- Fixes a hollow shading ball, 98 mm across, to the end of a 5 mm steel rod with an M5 thread.
- The ball is two thin aluminium shells, glued together after this part is in place.
- At its pole the first shell has a flat, 18 mm across inside and 0.8 mm thick, with a 10.1 mm hole.
- A locknut on the rod must bear on the part outside the ball.
- The rod's thread is 22 mm long and must also hold the nut, 6.2 mm high.
- Wind pushes the ball with up to 7.5 N, at its centre, 49 mm from the flat.
- The ball must not come off the part even if the glue between them ages in sun and frost.
- Needed: 300 a year.

If the glue may fail, the part must be trapped. It goes in from inside the shell: a 16 mm flange rests on the inner flat, and a 10 mm neck passes out through the hole. Once the second shell is on, the flange cannot pull through.

The glue then stops rocking, turning and sliding toward the rod. If it fails, the 10.1 mm hole passes over the neck and over the nut, 9.2 mm across its corners: the ball stays caught on the rod, but can slip more than 90 mm along it. So an M5 washer, 15 mm across and 1.2 mm thick, must go between neck and locknut; it stops the ball after 7.2 mm. Wind gives 7.5 N × 49 mm = 370 N mm on the ring between 10.1 and 16 mm, a peak stress of about 1 MPa.

The neck is 8 mm long, so it stands 7.2 mm clear of the shell and gives the locknut a face. With the 5 mm flange, the M5 thread runs through 13 mm. Together with the washer and the nut that uses 20.4 of the rod's 22 mm.

It is turned from 6061-T6 bar and tapped through. Aluminium matches the shells in expansion, which spares the glue.

The part in CadQuery (millimetres):

```python
"""Ball boss."""

import cadquery as cq

LEAD_IN = 0.5
CROSS_D = 5
BALL_FLAT_D, BALL_BOSS_D, BALL_BOSS_L, BALL_BOSS_T = 18, 10, 8, 5

result = (
    cq.Workplane("XY")
    .workplane(offset=-BALL_BOSS_L)
    .circle(BALL_BOSS_D / 2)
    .extrude(BALL_BOSS_L)
    .faces("<Z")
    .chamfer(LEAD_IN)
    .union(
        cq.Workplane("XY")
        .circle(BALL_FLAT_D / 2 - 1)
        .extrude(BALL_BOSS_T)
        .faces(">Z")
        .chamfer(LEAD_IN)
    )
    .cut(
        cq.Workplane("XY")
        .workplane(offset=-BALL_BOSS_L)
        .circle(CROSS_D / 2)
        .extrude(BALL_BOSS_L + BALL_BOSS_T)
    )
)
```
